- Centres a wrist reducer on one cheek of a robot's fork and supports the reducer's input shaft.
- Datum: outer face of the cheek, distances outward.
- Cheek: aluminium, 9 mm thick, with a 26 mm H7 bore; its face is machined 58 mm across.
- On the inner side lies the reducer's fixed hub, also bored 26 mm, with eight M4 threads on a 42 mm circle. A turning part begins at –16 mm.
- Shaft: a 16 mm collar ends at –2 mm. A 10 × 22 × 6 mm ball bearing sits from 1 to 7 mm, fixed on the shaft and free to shift in its seat.
- A pulley follows from 7 mm; its belt pulls 60 N at 19 mm.
- The reducer's joint to the cheek carries 34 N m at peak.
- 1,000 a year.

Reducer, cheek and bearing must share one axis, so one turned piece locates all three. A 26 mm spigot, 13 mm long, passes through the 9 mm cheek and 4 mm into the reducer's hub. It ends 3 mm short of the turning part.

The flange is 52 mm across and 4 mm thick. Eight M4 screws pass through it and the cheek into the hub. At 3 kN each they hold 8 × 3,000 × 0.15 × 0.021 = 76 N m by friction, against 34.

The 22 mm bearing seat lies partly in the flange and partly in a short boss on it, whose 4 mm wall stays clear of the screw heads. Its floor is 0.5 mm behind the bearing, so the outer ring can shift when the shaft is drawn home. The 19 mm bore clears the collar by 1.5 mm all round.

Aluminium 6061-T6 expands with the cheek and is ample for 60 N. It is turned, drilled and anodised. The bearing seat is held to 22 H7 after anodising, which would otherwise narrow it by about 0.01 mm and could grip the outer ring.

The model, in OpenSCAD:

```openscad
/*
J5 bearing seat. Pilots the J5 reducer in the cheek and carries its input shaft.

z points outward from the spigot's inner end; the cheek's outer face is at z = 13.
*/

$fn = 96;

EDGE_BREAK = 0.4;
SLIP = 0.04;
CLEAR = 4.5;  // M4
eps = 0.01;

// turned steps: [diameter, length]
spigot = [26 - SLIP, 13];
flange = [52, 4];
boss = [30, 3];
bore = [19, 13.5];
seat = [22, 6.5];  // its bearing's outer ring floats

hub_screws_d = 42;
hub_screws = 8;
screw_hole_depth = 5;

flange_top = spigot[1] + flange[1];
height = flange_top + boss[1];

// The half section (r, z), its edges broken.
module half_section() {
    e = EDGE_BREAK;
    polygon([
        // outside
        [spigot[0] / 2 - e, 0],
        [spigot[0] / 2, e],
        [spigot[0] / 2, spigot[1]],
        [flange[0] / 2 - e, spigot[1]],
        [flange[0] / 2, spigot[1] + e],
        [flange[0] / 2, flange_top - e],
        [flange[0] / 2 - e, flange_top],
        [boss[0] / 2, flange_top],
        [boss[0] / 2, height - e],
        [boss[0] / 2 - e, height],
        // inside
        [seat[0] / 2 + e, height],
        [seat[0] / 2, height - e],
        [seat[0] / 2, bore[1]],
        [bore[0] / 2 + e, bore[1]],
        [bore[0] / 2, bore[1] - e],
        [bore[0] / 2, e],
        [bore[0] / 2 + e, 0]
    ]);
}

module screw_holes() {
    for (k = [0 : hub_screws - 1])
        rotate([0, 0, 360 * k / hub_screws])
            translate([hub_screws_d / 2, 0, flange_top - screw_hole_depth])
                cylinder(d = CLEAR, h = screw_hole_depth + eps);
}

difference() {
    rotate_extrude() half_section();
    screw_holes();
}
```
